Two legs carry a milling fixture's base plate above a machine table. Datum: the table key's axis at the foot; "inboard" is toward the fixture's middle, along the table slot.

- The base plate's edge lies 13 mm inboard. On a line 20.5 mm inboard it has two M6 screws, 13 mm apart, entering 12 mm, and two 5 mm dowels, 31 mm apart, projecting 7 mm.
- Cylinders hang 66 mm below the plate and must clear the table. Their flanks lie 30.5 mm inboard.
- The key has a 12 mm shank, 10 long, and must turn. A 5.1 mm hole runs right through it, into the table slot. A 4 x 30 spring pin keeps it in, crossing 6.75 mm outboard and 5 mm above the foot.
- A DIN 6314 size 14 strap clamp presses down with 8 kN; its T-bolt stands in the 16 mm slot, outboard.
- Emulsion must drain.
- Both legs equal in height within 0.02 mm; 120 a year.

The strap's 8 kN should reach the table without passing through the base plate, which makes the leg L-shaped. A ledge 22 x 40 mm and 16 mm high takes the clamp right over the key, and an 18 mm thick upright carries the plate. A 2 mm radius joins them. At the pin hole's level about 613 mm² remains, so the average stress is 8,000 / 613 = 13 MPa.

The height is 70 mm, 4 mm more than the cylinders need. Milled 6061-T6, anodised, keeps it light, and facing a pair at one setting makes the heights match.

One dowel hole is reamed; the other is a slot 1 mm longer, which takes up pitch error. The key's seat is 11 mm deep, so the shank never bottoms, and a 5.5 mm hole above it drains the ledge.

The model, in CadQuery:

```python
"""Leg.

Z is up from the foot and +Y is outboard. The origin is the middle of the 40 mm square foot, 8 mm inboard of the key's axis.
LEG_Y and KEY_Y are measured from the fixture's middle.
"""

import math
import cadquery as cq

EDGE = 0.5  # chamfer on open edges and on the mouths of holes
LEAD = 0.3  # lead-in of small fits
DRILL_POINT = 140
PITCH = {4: 0.7, 5: 0.8, 6: 1, 8: 1.25}
TAP_DRILL = {4: 3.3, 5: 4.2, 6: 5, 8: 6.8}
SLIP = 0.04  # the reamed dowel hole is so much over size, so that the leg comes off its dowels
SLOT_SLIP = 0.05
SLIDE = 1  # the second dowel's hole is a slot, so much longer toward the reamed one, which takes up the error of pitch
PLATE_W = 80
LEG_W, LEG_Y = 40, 45
LEG_H = 70
LEDGE_W, LEDGE_H, LEDGE_R = 22, 16, 2  # takes a strap clamp, DIN 6314 size 14, on an M12 or M14 T-bolt, DIN 787, in the keys' slot
LEDGE_Y = LEG_W / 2 - LEDGE_W
LEG_M = 6
LEG_SCREW_X = 6.5
LEG_THREAD = 14
LEG_DOWEL_D = 5
LEG_DOWEL_X = 15.5
LEG_DOWEL_IN = 7
LEG_SLOT_W = LEG_DOWEL_D + SLOT_SLIP
LEG_FIX_Y = (PLATE_W / 2 + LEG_Y - LEG_W / 2) / 2  # middle of the overlap with the base plate
KEY_Y = 53
DRAIN_D = 5.5  # drains the ledge into the key's seat, and out through the hole in the key
KEY_SHANK_D = 12
KEY_SEAT = 11
KEY_PIN_D = 4
KEY_FLAT, KEY_PIN_Z, KEY_FREE = 4.5, 5, 0.25  # the pin lies in a notch of the shank, free all round: it only keeps the key in
KEY_PIN_Y = KEY_FLAT + KEY_FREE + KEY_PIN_D / 2
SIDES = (1, -1)
LEG_KEY = (0, KEY_Y - LEG_Y)
LEG_TAPS = [(side * LEG_SCREW_X, LEG_FIX_Y - LEG_Y) for side in SIDES]
LEG_REAM, LEG_SLOT = [(side * LEG_DOWEL_X, LEG_FIX_Y - LEG_Y) for side in SIDES]
LEG_PIN = (LEG_KEY[1] + KEY_PIN_Y, KEY_PIN_Z)


def point_height(d):
    return d / 2 / math.tan(math.radians(DRILL_POINT / 2))


def drilled(d, depth, core_d, core_depth):
    """A hole with a lead-in, down from the origin, over a core that ends in the drill's point."""
    return (
        cq.Workplane("XZ")
        .polyline(
            [
                (0, 0),
                (d / 2 + LEAD, 0),
                (d / 2, -LEAD),
                (d / 2, -depth),
                (core_d / 2, -depth),
                (core_d / 2, -core_depth),
                (0, -core_depth - point_height(core_d)),
            ]
        )
        .close()
        .revolve(360, (0, 0, 0), (0, 1, 0))
    )


def core_depth(m, depth):
    return depth + 3 * PITCH[m]


def tapped(m, depth):
    return drilled(m, depth, TAP_DRILL[m], core_depth(m, depth))


def pilot(d):
    """The drill that goes before a reamer."""
    return round(d - 0.2, 1)


def reamed(d, depth):
    return drilled(d, depth, pilot(d), depth + 1)


# the ledge for the table's clamp, right over the key
ledge = (
    cq.Workplane("XY")
    .box(2 * LEG_W, LEG_W, LEG_H, centered=(True, False, False))
    .edges("|X")
    .fillet(LEDGE_R)
    .translate((0, LEDGE_Y, LEDGE_H))
)

leg = (
    cq.Workplane("XY")
    .rect(LEG_W, LEG_W)
    .extrude(LEG_H)
    .edges("|Z")
    .chamfer(EDGE)
    .cut(ledge)
    .faces("<Z or >Z")
    .edges()
    .chamfer(EDGE)
)

# the key's seat and its drain
leg = (
    leg.copyWorkplane(cq.Workplane("XY"))
    .pushPoints([LEG_KEY])
    .circle(DRAIN_D / 2)
    .cutBlind(LEDGE_H)
    .pushPoints([LEG_KEY])
    .circle(KEY_SHANK_D / 2)  # H7
    .cutBlind(KEY_SEAT)
    .faces("<Z")
    .edges("%CIRCLE")
    .chamfer(EDGE)
)

# the key's pin
leg = (
    leg.copyWorkplane(cq.Workplane("YZ"))
    .pushPoints([LEG_PIN])
    .circle(KEY_PIN_D / 2)
    .cutThruAll()
    .faces(">X")
    .edges(cq.selectors.NearestToPointSelector((LEG_W / 2, *LEG_PIN)))
    .chamfer(LEAD)
)

# the slot for the second dowel
slot_x, slot_y = LEG_SLOT
leg = (
    leg.copyWorkplane(cq.Workplane("XY", origin=(0, 0, LEG_H)))
    .pushPoints([LEG_SLOT])
    .slot2D(SLIDE + LEG_SLOT_W, LEG_SLOT_W)
    .cutBlind(-LEG_DOWEL_IN - 1)
    .faces(">Z")
    .edges(
        cq.selectors.BoxSelector(
            (slot_x - 3.5, slot_y - 3.5, LEG_H - 1),
            (slot_x + 3.5, slot_y + 3.5, LEG_H + 1),
        )
    )
    .chamfer(LEAD)
)

leg = leg.cut(reamed(LEG_DOWEL_D + SLIP, LEG_DOWEL_IN + 1).translate((*LEG_REAM, LEG_H)))
for x, y in LEG_TAPS:
    leg = leg.cut(tapped(LEG_M, LEG_THREAD).translate((x, y, LEG_H)))

result = leg
```
